The insulating body of an outdoor 1500 V solar connector carries its other pieces, from −40 to 85 °C; two million are needed a year. Measured in mm from its meeting face, minus forward, the mating half has a Ø4 pin, a Ø9.7 mouth 5 deep, a Ø8.1 bore to −23, a Ø12 sleeve, and two opposite catch edges at −7.2, 16.2 apart, each pulling 40 N until a fork frees them; a 7.5 × 1.2 O-ring seals the mouth. Inside go a Ø5.4 contact stopping at −18.5, its barbs opening to Ø7.3 before 3.5; a collar from 3.5 to 24, widening from Ø8.0 to Ø10.7, with a Ø11.2 bead at 22.8; and a Ø12.7 rubber spigot to 27.5, squeezed 0.25 a side, while eight dogs, 2.4 wide and 1.1 long, key the rear rim and an M16 × 1.5 nut stops at 16.5.

The body must insulate, resist flame and flex at its catches, so it is moulded in PA6 V0. Two splits form the outside, and the grip's twelve pockets open along their pull to even out the walls.

The nose is Ø8.0 × 22.5 mm, with a Ø9.2 step for the mouth. The O-ring's groove is Ø7.8, which leaves 0.95 mm for a 1.2 mm cord: about 20% squeeze.

Two arms reach forward with hooks 0.7 mm high, undercut by 15° because a pull bends the arms and tends to turn the hooks free. They thin from 1.2 mm at the root to 0.45 at the tip, which lets them move in 0.95 mm and still clear the Ø12 sleeve.

Three lands in the drafted bore centre the contact, with 0.1 mm of clearance at each. The collar's snap groove strips off the core at 0.27/5.38 = 5.0%. The rim has eight notches 2.6 mm wide and 1.2 mm deep, so the dogs drop in with play.

The part in build123d (millimetres):

```python
"""Housing."""

from math import radians, tan
from build123d import *

DRAFT = 1
SEAT_X = 16.8
BARB_X = 1.2
BARB_L = 3.6
NOSE_D, NOSE_L, NOSE_FLATS, STEP_D, STEP_L = 8, 22.5, 7.4, 9.2, 4.5
GROOVE_X = -2.4
GROOVE_D = 7.8
GROOVE_W = 1.7
MOUTH_D, MOUTH_L, NOTCH_W, NOTCH_SPAN = 4.4, 4, 1.1, 5.5
ARM_Y, ARM_W, ARM_L, ARM_ROOT, ARM_NECK, ARM_TIP, ARM_BLEND = 8.1, 6.4, 10.5, 1.2, 0.85, 0.45, 0.5
HOOK_X, HOOK_H, HOOK_LAND, HOOK_UNDERCUT = -7.5, 0.7, 0.5, 15
SCALLOP_R = 1.2
SCALLOP_L = 1.8
GRIP_D, GRIP_L = 18.8, 16.5
GRIP = [(0.15, GRIP_D / 2), (2, 9), (6, 8.1), (10.5, 8.6), (14, 9.3), (GRIP_L - 0.1, 9)]
CHANNEL_W, CHANNEL_L, CHANNEL_FLOOR = 4.6, 10.8, 5.5
POCKETS = [[(1.6, 4.7), (5.3, 4.7), (5.3, 7.4), (1.6, 8.4)], [(6.7, 4.6), (10.7, 5.6), (10.7, 8), (6.7, 7.3)]]
POCKET_FLOOR, POCKET_R, BLEND = 1.8, 1, 0.3
SLOT_X, SLOT_W, SLOT_Y, SLOT_FLOOR_R = 13.9, 2.2, (2.1, 8.7), 7
THREAD_D, PITCH, THREAD_DEPTH = 16, 1.5, 0.93  # M16 x 1.5, flanks 6g
THREAD_END, KEY_H, KEY_W = 26.3, 1.2, 2.4  # notches in the rim keep the dogs from turning
HOUSING_END = THREAD_END + KEY_H
SEAL_X, SEAL_SEAT_D = 24, 12.2
BORE_D, GUIDES, GUIDE_W, CHAMBER_D = 5.6, 3, 0.6, 7.5  # three lands centre the contact in the drafted bore
CLICK_PLAY = 0.4  # the barbs open in the chamber before the contact meets its stop
STOP_X = MOUTH_L - NOSE_L  # the contact's mouth bears here
LEDGE_X = STOP_X + SEAT_X + BARB_X + BARB_L + CLICK_PLAY  # the barbs bear on the collar here
COLLAR_PLAY = 0.05
COLLAR = [(LEDGE_X, 4), (CHANNEL_L, 4.4), (13, 5.2), (SEAL_X, 5.35)]
BEAD_X, BEAD_H, BEAD_LEAD = 22.8, 0.25, 1
NUT_GAP = 5.8
FINGERS = 8


def outline(points, plane=Plane.XY):
    """A closed sketch through the points."""
    with BuildSketch(plane) as sketch:
        with BuildLine():
            Polyline(*points, close=True)
        make_face()
    return sketch.sketch


def turned(profile, angle=360, middle=180):
    """A profile revolved about X; middle is counted from +Y toward +Z."""
    with BuildPart() as body:
        revolve(outline(profile).rotate(Axis.X, middle - angle / 2), Axis.X, angle)
    return body.part


def around(shape, count):
    """A circular pattern about X."""
    return [shape.rotate(Axis.X, 360 * i / count) for i in range(count)]


def collar_outside(play=0):
    """The collar's outside with its snap bead, or with play its seat in the housing."""
    *front, (end, r) = COLLAR
    bead = [(BEAD_X - BEAD_LEAD, r - 0.04), (BEAD_X, r + BEAD_H), (BEAD_X + BEAD_H, r - 0.02)]
    return [(x, radius + play) for x, radius in (*front, *bead, (end, r))]


def housing_bore():
    """Contact bore with its guide lands, barb chamber, the collar's seat, and the seal's counterbore."""
    guide, chamber, mouth = BORE_D / 2, CHAMBER_D / 2, SEAL_SEAT_D / 2
    ramp = LEDGE_X - BARB_L - CLICK_PLAY
    with BuildPart() as land:
        with Locations((STOP_X, 0, -guide)):
            Box(NOSE_L, GUIDE_W, 1, align=(Align.MIN, Align.CENTER, Align.MAX))
    with BuildPart() as bore:
        add(turned([(STOP_X, 0), (STOP_X, guide), (LEDGE_X, guide + 0.21), (LEDGE_X, 0)]))
        add(around(land.part, GUIDES), mode=Mode.SUBTRACT)
        add(turned([(ramp - 0.5, 0), (ramp - 0.5, guide - 0.1), (LEDGE_X - 1.2, chamber - 0.02), (LEDGE_X, chamber),
                    *collar_outside(COLLAR_PLAY), (SEAL_X, mouth), (HOUSING_END, mouth + 0.05), (HOUSING_END, 0)]))
    return bore.part


def housing_mouth():
    """The pin's way in, with a lead-in and two notches."""
    with BuildPart() as mouth:
        add(turned([(-NOSE_L, 0), (-NOSE_L, MOUTH_D / 2 + 0.35), (0.6 - NOSE_L, MOUTH_D / 2 + 0.05),
                    (STOP_X, MOUTH_D / 2), (STOP_X, 0)]))
        with BuildSketch(Plane.YZ.offset(-NOSE_L)):
            Rectangle(NOTCH_W, NOTCH_SPAN)
        extrude(amount=MOUTH_L, taper=DRAFT)
    return mouth.part


def keyed_nose():
    """The barrel, with a chamfered tip and two keying flats. It starts at the step, ahead of the O-ring's groove."""
    with BuildPart() as nose:
        with BuildSketch(Plane.YZ.offset(-STEP_L)):
            Circle(NOSE_D / 2)
        extrude(amount=STEP_L - NOSE_L)
        chamfer(nose.edges().sort_by(Axis.X)[0], 0.4)
        Box(2 * NOSE_L, NOSE_FLATS, 2 * NOSE_D, mode=Mode.INTERSECT)
    return nose.part


def latch_arm():
    """A tapered leaf, blended at its root; the hook's face is undercut, so that a pull draws it into its catch."""
    crest = (HOOK_X + HOOK_H * tan(radians(HOOK_UNDERCUT)), ARM_Y + HOOK_H)
    inner, outer = ARM_Y - ARM_ROOT - ARM_BLEND - 0.05, ARM_Y + ARM_BLEND + 0.05
    with BuildPart() as arm:
        with BuildSketch() as side:
            add(outline([(0.6, inner), (0.6, outer), (0.15, outer), (0.15, ARM_Y), (HOOK_X, ARM_Y), crest, (crest[0] - HOOK_LAND, crest[1]),
                         (-ARM_L, ARM_Y), (-ARM_L, ARM_Y - ARM_TIP), (HOOK_X, ARM_Y - ARM_NECK), (0.15, ARM_Y - ARM_ROOT), (0.15, inner)]))
            fillet(side.vertices().group_by(Axis.X)[-2].sort_by(Axis.Y)[1:3], ARM_BLEND)
            fillet(side.vertices().group_by(Axis.X)[0].sort_by(Axis.Y)[-1], BLEND)
        extrude(amount=ARM_W / 2, both=True, taper=DRAFT / 2)
        # Scallops for the release fork
        with BuildSketch(Plane.XZ.offset(-ARM_Y + 0.05)):
            with Locations([((crest[0] - HOOK_LAND - ARM_L) / 2, edge * ARM_W / 2) for edge in (1, -1)]):
                SlotOverall(2 * SCALLOP_L, 2 * SCALLOP_R, rotation=90)
        extrude(amount=-2, taper=-12, mode=Mode.SUBTRACT)
    return arm.part


def thread_groove():
    """One turn of the thread's groove, from x = 0."""
    root, top = THREAD_D / 2 - THREAD_DEPTH, THREAD_D / 2 + 0.05
    foot = PITCH / 10
    half = foot + (top - root) * tan(radians(30))
    with BuildPart() as groove:
        with BuildLine() as path:
            Helix(PITCH, PITCH, root)
        sweep(outline([(root, -foot), (root, foot), (top, half), (top, -half)], Plane.XZ), path.line, is_frenet=True)
    return groove.part.rotate(Axis.Y, 90)


def keys(width, height):
    """Tapered cutters for the rim's notches, from x = 0 toward the nose."""
    with BuildPart() as key:
        extrude(outline([(0, -width / 2), (0, width / 2), (-height, width / 2 - 0.1), (-height, 0.1 - width / 2)],
                        Plane.XZ.offset(-SEAL_SEAT_D / 2 + 1)), THREAD_D / 4, dir=(0, 1, 0))
    return around(key.part, FINGERS)


def threaded_neck():
    # The thread runs the whole length; its turns under the nut are drawn plain
    r = THREAD_D / 2
    with BuildPart() as neck:
        add(turned([(GRIP_L - 0.5, 0), (GRIP_L - 0.5, r - 1), (GRIP_L + 0.2, r - 1), (GRIP_L + 0.8, r),
                    (THREAD_END - 0.2, r), (HOUSING_END, r - 1), (HOUSING_END, 0)]))
        groove = thread_groove().rotate(Axis.X, 45)
        for turn in range(round(NUT_GAP / PITCH) + 1):
            add(Pos(GRIP_L - 1.4 + turn * PITCH, 0, 0) * groove, mode=Mode.SUBTRACT)
        with Locations((HOUSING_END, 0, 0)):
            add(keys(KEY_W + 0.2, KEY_H), mode=Mode.SUBTRACT)
    return neck.part


def grip_pockets():
    """Three pockets in each quarter of the grip; they open up and down, the way the mould's splits leave."""
    rim, depth = Plane.XY.offset(-GRIP_D / 2), GRIP_D / 2 - POCKET_FLOOR
    with BuildPart() as slot:
        with BuildSketch(rim):
            with Locations((SLOT_X, sum(SLOT_Y) / 2)):
                SlotOverall(SLOT_Y[1] - SLOT_Y[0], SLOT_W, rotation=90)
        extrude(amount=depth, taper=DRAFT)
        Cylinder(SLOT_FLOOR_R, 2 * GRIP_L, rotation=(0, -90, 0), mode=Mode.SUBTRACT)
    with BuildPart() as pockets:
        for points in POCKETS:
            extrude(outline(points, rim), depth, taper=DRAFT)
        corners = [edge for edge in pockets.edges() if edge.length > depth]
        fillet(corners, POCKET_R)
        fillet(pockets.faces().group_by(Axis.Z, tol_digits=1)[-1].edges(), POCKET_R / 2)
        add(slot.part)
        mirror(about=Plane.XZ)
        mirror(about=Plane.XY)
    return pockets.part


nose, step, groove = NOSE_D / 2, STEP_D / 2, GROOVE_D / 2
front, rear = GROOVE_X - GROOVE_W / 2, GROOVE_X + GROOVE_W / 2
with BuildPart() as housing:
    # Waisted grip
    with BuildSketch() as section:
        with BuildLine():
            Spline(*GRIP)
            Polyline(GRIP[-1], (GRIP_L, step), (GRIP_L, 0), (0, 0), (0, step), GRIP[0])
        make_face()
        fillet(section.vertices().sort_by(Axis.Y)[-2:], BLEND)
    revolve(axis=Axis.X)
    add(grip_pockets(), mode=Mode.SUBTRACT)
    skin = housing.faces().sort_by(SortBy.AREA)[-1]
    fillet([edge for rim in skin.inner_wires() for edge in rim.edges()], BLEND)
    # Channels for the holding tool
    with BuildSketch(Plane.XY.offset(CHANNEL_FLOOR), Plane.XY.reverse().offset(CHANNEL_FLOOR)):
        Rectangle(2 * CHANNEL_L, CHANNEL_W)
    extrude(amount=GRIP_D / 2, taper=-DRAFT, mode=Mode.SUBTRACT)
    add(keyed_nose())
    # Step with the O-ring's groove
    with BuildSketch() as section:
        add(outline([(-STEP_L - 0.7, 0), (-STEP_L - 0.7, nose - 0.5), (0.1 - STEP_L, step), (front, step), (front, groove),
                     (rear, groove), (rear, step), (-0.2, step), (0.2, step + 0.4), (0.2, 0)]))
        fillet(section.vertices().filter_by_position(Axis.Y, groove - 0.1, groove + 0.1), BLEND)
    revolve(axis=Axis.X)
    add(around(latch_arm(), 2))
    add(threaded_neck())
    add([housing_bore(), housing_mouth()], mode=Mode.SUBTRACT)

result = housing.part
```
